Each of a robot's three wrist housings needs a removable rear closure over its drive board, 450 a year in all. From the joint's axis, the housing's end face is a Ø136 circle that runs into a nearly flat side on -x: 86 mm out at its corners (y ±52, radius 12) and 87.8 mm in the middle.

M4 threads, 8 mm deep, lie at (43.5, ±43.5) and (-78.5, ±44.5). The as-cast opening lies 12 mm in from the outline, but 17 mm in on the flat side, where a groove with its floor 79.5 mm from the axis cuts the rim. A foam gasket, 2 mm thick, lies 3.5 to 13 mm in from the outline, and 5 mm further in on the flat side; it should be pressed to 1.4 mm. An air hose reaches 7 mm behind the face. The wrist works among cartons and dust, and the closure may be 16 mm high.

The outline is half round and half flat, with seal and ribs to match. Moulding gives all of that in one shot, and 450 a year from one mould is the best use of it. White PC-ABS takes knocks and needs no paint.

The cap is 14 mm high with a 3 mm wall, which leaves 11 mm inside for the hose. Skirt and screw stubs rest on the housing and set the height. A 1.5 mm rib then presses the gasket to 1.4 mm.

On the flat side this rib steps 5 mm further in. Kept at the same distance as elsewhere, it would press less than 1 mm from the groove's edge in the middle. A second rib dips 3 mm into the opening to centre the cap, with 1.5 mm of play for the rough casting.

The sides draft 1.2° for 12 mm. Above that the last 2 mm lean in at 35°, so the edge doesn't catch cartons. The M4 heads are sunk 5 mm.

CAD program (build123d, mm):

```python
"""Wrist cap."""

import math
from types import SimpleNamespace as Sizes
from build123d import *

RIM = 12
CAP_T, CAP_WALL, CAP_SCREW_IN, CAP_SUNK = 14, 3, 6.5, 5
CAP_GASKET = (2, 1.4)
SEAL_RIB = (9, 10.5)
CAP_STUB = 7.6
BACK_RIM = 5  # on a flat back, rim, ribs and gasket lie so much further in, under the fin cover's groove
DRAFT = 1.2
LIP_W = 4
LARGE = Sizes(name="Large", tube=(32, 26), shaft_bore=35, bearing=(45, 58), front_bearing=(50, 65), tube_bearing=(30, 42), shaft_seal=(50, 58),
              ring_d=62, pcd=100, brake_m=5, lead_d=12, board_d=140, gap_pad=(44, 15, 42),
              sockets={"motor": (0, -56.5), "brake": (-56, 20), "bus in": (36.5, 29), "bus out": (52.5, 15), "wrist feed": (20, 58), "lines in": (-20, 59), "lines out": (-20, 52)})
SMALL = Sizes(name="Small", tube=(21, 17), shaft_bore=22, bearing=(30, 42), front_bearing=(35, 47), tube_bearing=(20, 32), shaft_seal=(35, 42),
              ring_d=40, pcd=60, brake_m=3, lead_d=8, board_d=100, gap_pad=(40, 12, 30),
              sockets={"motor": (0, -42), "brake": (-42.5, 12.5), "bus in": (18.5, 36.5), "bus out": (33.5, 23.5), "lines in": (-16, 40), "lines out": (-16, 33.5)})
MAIN = Sizes(name="Main", rear=LARGE, ratio=160, mouth=215, hub=195, seal_w=10, out_d=132, out_z=12, out_bolts=(104, 8, 12, 40), dowel=8, nose_d=172, case_d=210, case_z=(36, 66), case_bolts=(192, 12, 10, 60),
             pilot_d=146, pilot_z=92, seat_z=(76, 98), sleeve_d=156, stator=(142, 88), stator_z=(108, 168), bottom_z=(174, 190), brake=(136, 34), brake_screw=50, sink_bore=148, rim_bolts=(168, 8, 10, 35), rim_bore=128, rim_t=37,
             tube_seal=(32, 42, LIP_W), seal_name="Large tube seal")
WRIST = Sizes(name="Wrist", rear=SMALL, ratio=100, mouth=112, hub=100, seal_w=7, out_d=64, out_z=8, out_bolts=(48, 6, 6, 20), dowel=4, nose_d=84, case_d=108, case_z=(22, 34), case_bolts=(98, 8, 5, 30),
              pilot_d=78, pilot_z=50, seat_z=(40, 52), sleeve_d=84, stator=(76, 48), stator_z=(70, 100), bottom_z=(106, 118), brake=(72, 22), brake_screw=35, sink_bore=78,
              tube_seal=(21, 35, 7), seal_name="Small tube seal")
SHOULDER_NECK = Sizes(d=240, bore=MAIN.rim_bore, depth=MAIN.rim_t, out=140, edge=0, screws=None)
WRIST_NECK = Sizes(d=128, bore=110, depth=18, out=87, edge=0, screws=(9, 6, 5, 16))
WRIST_BACK = Sizes(out=86, half=52, ramp=55, cover=(140, 78), window=(90, 48), ribs=9)
BACK_CORNER = 12
SHOULDER = Sizes(d=244, length=290, neck_at=165, neck=SHOULDER_NECK, back=None, holds=MAIN, on=None)
WRIST_HOUSING = Sizes(d=136, length=204, neck_at=78, neck=WRIST_NECK, back=WRIST_BACK, holds=WRIST, on=None)
CLEARANCE = {3: 3.4, 4: 4.5, 5: 5.5, 6: 6.6, 8: 9, 10: 11, 12: 13.5, 16: 17.5}
HEAD = {3: 5.5, 4: 7, 5: 8.5, 6: 10, 8: 13, 10: 16, 12: 18, 16: 24}
UP, DOWN = (Align.CENTER, Align.CENTER, Align.MIN), (Align.CENTER, Align.CENTER, Align.MAX)
HERE = Location()
CUT = Mode.SUBTRACT
PROFILES = []


def moved(places, by):
    return [place * by for place in places]


def circle_of(pcd, count, z=0, start=0, facing=HERE):
    return [Rot(0, 0, start + 360 * k / count) * Pos(pcd / 2, 0, z) * facing for k in range(count)]


def inset(outline, by):
    """An anticlockwise outline with each edge moved inward."""
    lines = []
    for k, (a, b) in enumerate(zip(outline, outline[1:] + outline[:1])):
        normal = Vector(a[1] - b[1], b[0] - a[0]).normalized()
        lines.append((normal.X, normal.Y, normal.dot(Vector(a)) + (by[k] if isinstance(by, list) else by)))
    return [((p[2] * q[1] - q[2] * p[1]) / (p[0] * q[1] - q[0] * p[1]), (p[0] * q[2] - q[0] * p[2]) / (p[0] * q[1] - q[0] * p[1])) for p, q in zip(lines[-1:] + lines, lines)]


def polygon(points, plane=Plane.XY, radius=0):
    with BuildSketch(plane) as sketch:
        Polygon(*points, align=None)
        if radius:
            fillet(sketch.vertices(), radius)
    return sketch.sketch


def disc(d, z0, z1, places=(HERE,), mode=Mode.ADD):
    with Locations(*moved(places, Pos(0, 0, min(z0, z1)))):
        Cylinder(d / 2, abs(z1 - z0), align=UP, mode=mode)


def turned(steps, at=HERE, mode=Mode.ADD):
    """Revolves an outline of (diameter, z) or (diameter, z, chamfer) corners."""
    corners, points = [Vector(s[0] / 2, s[1]) for s in steps], []
    for k, (step, p) in enumerate(zip(steps, corners)):
        sides = (corners[k - 1], corners[(k + 1) % len(steps)])
        points += [p + (q - p).normalized() * step[2] for q in sides] if len(step) > 2 else [p]
    PROFILES.append([(p.X, p.Y) for p in points])
    revolve(polygon(PROFILES[-1], Plane(at * Rot(90, 0, 0))), Axis(Plane(at).origin, Plane(at).z_dir), mode=mode)


def back_section(h, wall=0, back_wall=0, z=0):
    """The flat back of a housing, whose sides run into the barrel almost as tangents."""
    r, b = h.d / 2, h.back
    turn = math.atan2(b.half, -b.out) - math.acos(r / math.hypot(b.out, b.half)) + math.radians(4)
    meet, corner = Vector(r * math.cos(turn), r * math.sin(turn)), Vector(-b.out, b.half)
    root = meet + (meet - corner).normalized() * 4
    points = inset([(root.X, root.Y), (-b.out, b.half), (-b.out - b.half * math.tan(math.radians(2)), 0), (-b.out, -b.half), (root.X, -root.Y)], [wall, back_wall, back_wall, wall, 0])
    with BuildSketch(Plane.XY.offset(z)) as section:
        Polygon(*points, align=None)
        fillet(section.vertices().filter_by(lambda v: v.X < -r / 2 and abs(v.Y) > 1), max(BACK_CORNER - wall, 5))
    return section.sketch


def cap_screws(h, z=0):
    """Seen from behind the housing."""
    rim = circle_of(h.d - 2 * CAP_SCREW_IN, 4, z, 45)
    return [rim[0], rim[3], *(Pos(7.5 - h.back.out, side * (h.back.half - 7.5), z) for side in (1, -1))] if h.back else rim


def cap_layer(h, z0, z1, wall, back_wall, slope, mode=Mode.ADD):
    """The housing's section, narrowing upward at the slope."""
    lean = (z1 - z0) * math.tan(math.radians(slope))
    turned([(0, z0), (h.d - 2 * wall, z0), (h.d - 2 * (wall + lean), z1), (0, z1)], mode=mode)
    if h.back:
        loft([back_section(h, wall, back_wall, z0), back_section(h, wall + lean, back_wall + lean, z1)], ruled=True, mode=mode)


def sink_cap_screws(h):
    with Locations(*cap_screws(h, CAP_T - CAP_SUNK)):
        Cone(HEAD[4] / 2 + 0.4, HEAD[4] / 2 + 0.6, CAP_SUNK, align=UP, mode=CUT)


def cap_skin(h):
    with BuildPart() as skin:
        if h.back:
            skirt = CAP_T - 2
            lean = skirt * math.tan(math.radians(DRAFT))
            cap_layer(h, 0, skirt, 0, 0, DRAFT)
            cap_layer(h, skirt, CAP_T, lean, lean, 35)
        else:
            cap_layer(h, 0, CAP_T, 0, 0, DRAFT)
            fillet(skin.faces().sort_by(Axis.Z)[-1].edges(), 3)
        sink_cap_screws(h)
    return skin.part


h = WRIST_HOUSING

ceiling, squeezed = CAP_T - CAP_WALL, CAP_GASKET[1]
with BuildPart() as cap:
    add(cap_skin(h))
    cap_layer(h, 0, ceiling, CAP_WALL, CAP_WALL, DRAFT, CUT)
    for tip, (outer, inner) in ((squeezed, SEAL_RIB), (-3, (RIM + 1.5, RIM + 3))):
        cap_layer(h, tip, ceiling, outer, outer + BACK_RIM, -DRAFT)
        cap_layer(h, tip, ceiling, inner, inner + BACK_RIM, DRAFT, CUT)
    with Locations(*cap_screws(h, squeezed)):
        Cone(5, 5.2, ceiling - squeezed, align=UP)
        Cone(CAP_STUB / 2 - 0.05, CAP_STUB / 2, squeezed, align=DOWN)
    sink_cap_screws(h)
    disc(CLEARANCE[4], 0, CAP_T, cap_screws(h), CUT)
    if h is SHOULDER:
        disc(25.6, 0, CAP_T, mode=CUT)

result = cap.part
```
